On our sack gripper a plate lies across the frame at either end. Below it hangs the bracket of a pneumatic cylinder that shuts one jaw. On top sits the valve island at one end, and the pressure switch at the other. I want one part for both places, 300 a year.

Datum: the plate's middle, y across the frame. It rests on two slotted aluminium profiles, 40 mm wide, at y = ±150 mm, which take M8 slot nuts at x = ±18. The bracket's foot has M8 threads at x = ±18, y = 75, and its screws must lie flush under the valve island. The island wants M5 at (12, ±93), the switch M5 at (0, ±26).

The cylinder pushes with 1,180 N along x, 60 mm below the plate.

Twisting is what loads this plate: 1,180 N x 60 mm = 71 N m at y = 75. The nearer profile takes about three quarters, 53 N m. In the full section of 60 x 10 that makes about 30 MPa of shear, which 6061-T6 carries with ease.

So flat bar of 60 x 10 is sawn to 340, flush with the outer sides of both profiles, and needs only holes. Four 9 mm holes take the slot screws. The bracket's two holes are countersunk, which keeps the top flat for the island.

Both M5 patterns go into every plate. Two spare threads cost less than keeping two kinds of plate apart. Turned half round, the same plate puts its bracket on the other side of the frame, where the second cylinder runs past the first. Ten millimetres also give the M5 threads plenty of hold.

The model, in build123d:

```python
"""Cross plate. It carries a jaw cylinder's bracket below, and the valve island or the pressure switch on top."""

from collections import namedtuple
from math import cos, radians, sin
from build123d import *

BRIDGE = 10
BEAM_WIDE = 40
BEAM_Y = 150
CROSS_WIDE = 60
CROSS_PITCH = 36
LEVER_Y = 75
ISLAND_LONG = 200
PITCH = {3: 0.5, 4: 0.7, 5: 0.8, 6: 1, 8: 1.25, 10: 1.5, 12: 1.75, 16: 2, 20: 2.5}
TAP_DRILL = {3: 2.5, 4: 3.3, 5: 4.2, 6: 5, 8: 6.8, 10: 8.5, 12: 10.2, 16: 14, 20: 17.5}
POINT = 0.3  # length of a twist drill's point, in diameters
CLEAR = {3: 3.4, 4: 4.5, 5: 5.5, 6: 6.6, 8: 9, 10: 11, 12: 13.5, 16: 17.5, 20: 22}
COUNTERBORE = {5: 10, 6: 11, 8: 15, 10: 18, 12: 20}


def turned(point, angle):
    c, s = cos(radians(angle)), sin(radians(angle))
    return point[0] * c - point[1] * s, point[0] * s + point[1] * c


def grid(us, vs):
    return [(u, v) for u in us for v in vs]


def both(size):
    return -size, size


FRAME_WIDE = 2 * BEAM_Y + BEAM_WIDE
ON_FLOOR, HANGING = (Align.CENTER, Align.CENTER, Align.MIN), (Align.CENTER, Align.CENTER, Align.MAX)
NORMALS = {"+X": (1, 0, 0), "-X": (-1, 0, 0), "+Y": (0, 1, 0), "-Y": (0, -1, 0), "+Z": (0, 0, 1), "-Z": (0, 0, -1)}


class Holes(namedtuple("Holes", "kind size face level at depth through sink turn", defaults=(True, 0, 0))):
    """Like holes in one face. kind: drilled, reamed, bored or spotfaced (size: diameter); clear, tapped, counterbored or countersunk (size: thread).
    face: the way that face looks; level: its coordinate; at: the other two coordinates of each hole; turn: how far face and holes are then turned about z."""

    def points(self):
        k = "XYZ".index(self.face[1])
        return [(*turned((x, y), self.turn), z) for x, y, z in ((*p[:k], self.level, *p[k:]) for p in self.at)]

    def normal(self):
        return (*turned(NORMALS[self.face], self.turn), NORMALS[self.face][2])

    def mouths(self):
        return [Plane(p, z_dir=self.normal()).location for p in self.points()]

    def seats(self, piece=Location(), lift=0):
        """Where the screws of these holes sit, on a piece that is placed so."""
        return [piece * mouth * Pos(0, 0, lift - self.sink) for mouth in self.mouths()]

    def threads(self):
        ends = [(p, tuple(Vector(p) - Vector(self.normal()) * self.depth)) for p in self.points()]
        return [{"male": False, "d": self.size, "pitch": PITCH[self.size], "from": a, "to": b} for a, b in ends]


def cut_holes(*patterns):
    for holes in patterns:
        size, depth = holes.size, holes.depth
        d = CLEAR[size] if holes.kind in ("clear", "counterbored", "countersunk") else size
        with Locations(*holes.mouths()):
            Cylinder(d / 2, depth, align=HANGING, mode=Mode.SUBTRACT)
            if holes.kind == "tapped" and not holes.through:
                Cylinder(TAP_DRILL[size] / 2, depth + 3 * PITCH[size], align=HANGING, mode=Mode.SUBTRACT)
            if holes.kind == "drilled" and not holes.through:
                with Locations((0, 0, -depth)):
                    Cone(0, d / 2, POINT * d, align=HANGING, mode=Mode.SUBTRACT)
            if holes.kind == "counterbored":
                Cylinder(COUNTERBORE[size] / 2, holes.sink, align=HANGING, mode=Mode.SUBTRACT)
            if holes.kind == "countersunk":  # ISO 10642 head
                Cone(d / 2, 1.12 * size, 1.12 * size - d / 2, align=HANGING, mode=Mode.SUBTRACT)
            if holes.kind == "bored":
                Cone(d / 2, d / 2 + 0.5, 0.5, align=HANGING, mode=Mode.SUBTRACT)


ISLAND_SCREWS, SWITCH_SCREWS = grid([12], both(ISLAND_LONG / 2 - 7)), grid([0], both(26))
CROSS_SCREWS = Holes("clear", 8, "+Z", BRIDGE, grid(both(CROSS_PITCH / 2), both(BEAM_Y)), BRIDGE)
CROSS_BRACKET = Holes("countersunk", 8, "+Z", BRIDGE, grid(both(CROSS_PITCH / 2), [LEVER_Y]), BRIDGE)
CROSS_UNIT = Holes("tapped", 5, "+Z", BRIDGE, ISLAND_SCREWS + SWITCH_SCREWS, BRIDGE)

with BuildPart() as plate:
    Box(CROSS_WIDE, FRAME_WIDE, BRIDGE, align=ON_FLOOR)
    cut_holes(CROSS_SCREWS, CROSS_BRACKET, CROSS_UNIT)

result = plate.part
```
